Background: a grapple's lifting pin is held at both ends in the walls of a square steel column. One of these parts sits in each wall and gives the pin its bearing length.

From the column's middle, along the pin:
- The wall's outer face is at 100 mm, its inner face at 88 mm. The hole in it can be cut to suit.
- The pin's head, or its nut, tightens against this part's outer face at 106 mm.
- A swinging sleeve, 90 mm in diameter, ends at 65 mm and needs about 1.5 mm of play.
- The pin measures 59.95 mm and does not turn here. At the nut's end its full diameter stops 10 mm short of the outer face. Both ends must line up.
- Up to 28 kN across the pin, outdoors.
- 80 a year.

The faces at 106 and 66.5 mm make the part 39.5 mm long. At the nut's end the pin bears on 28.5 mm of bore, where 28 kN is 16 MPa, which plain S355 carries without a bush because the pin stands still.

It is turned from hollow bar. A Ø84 body passes through the wall, and a Ø96 collar, 6 mm thick, lies on the wall's outside. The collar sets the boss square before welding and gives the head or nut a flat seat.

Welding pulls the two bosses out of line, so the bore is finished afterwards, through both in one pass. It is 60.2 mm: the pin's fit belongs to the link's bearings, and the 0.25 mm of play here lets the pin go in and come out by hand. Chamfers of 1 mm at both ends of the bore guide it.

The part in build123d (millimetres):

```python
"""Post boss. Bored in line with its mate in the welded post. Its outer face is z = 0."""

from build123d import *

LEAD = 1  # lead-in chamfer of bores and spigots
PIN_PLAY = 0.2  # goes on the bore here
POST_W = 200
LIFT_D = 60
POST_BOSS_D = 84
POST_BOSS_PROUD = 6
POST_COLLAR_D = 96  # it sets a boss square on the post
LINK_PLAY = 1.5
LINK_SLEEVE_L = 130
POST_SPAN = POST_W + 2 * POST_BOSS_PROUD
POST_BOSS_L = (POST_SPAN - LINK_SLEEVE_L) / 2 - LINK_PLAY


def turned(outline):
    """Revolves an outline of (radius, z) about z."""
    with BuildPart(mode=Mode.PRIVATE) as body:
        with BuildSketch(Plane.XZ):
            Polygon(*outline, align=None)
        revolve(axis=Axis.Z)
    return body.part


POST_BOSS_BORE = LIFT_D + PIN_PLAY  # the pin's size is set by the link's bushes

r, big, collar = POST_BOSS_BORE / 2, POST_BOSS_D / 2, POST_COLLAR_D / 2
with BuildPart() as part:
    add(turned([(r + LEAD, 0), (collar, 0), (collar, -POST_BOSS_PROUD), (big, -POST_BOSS_PROUD), (big, LEAD - POST_BOSS_L), (big - LEAD, -POST_BOSS_L),
                (r + LEAD, -POST_BOSS_L), (r, LEAD - POST_BOSS_L), (r, -LEAD)]))

result = part.part
```
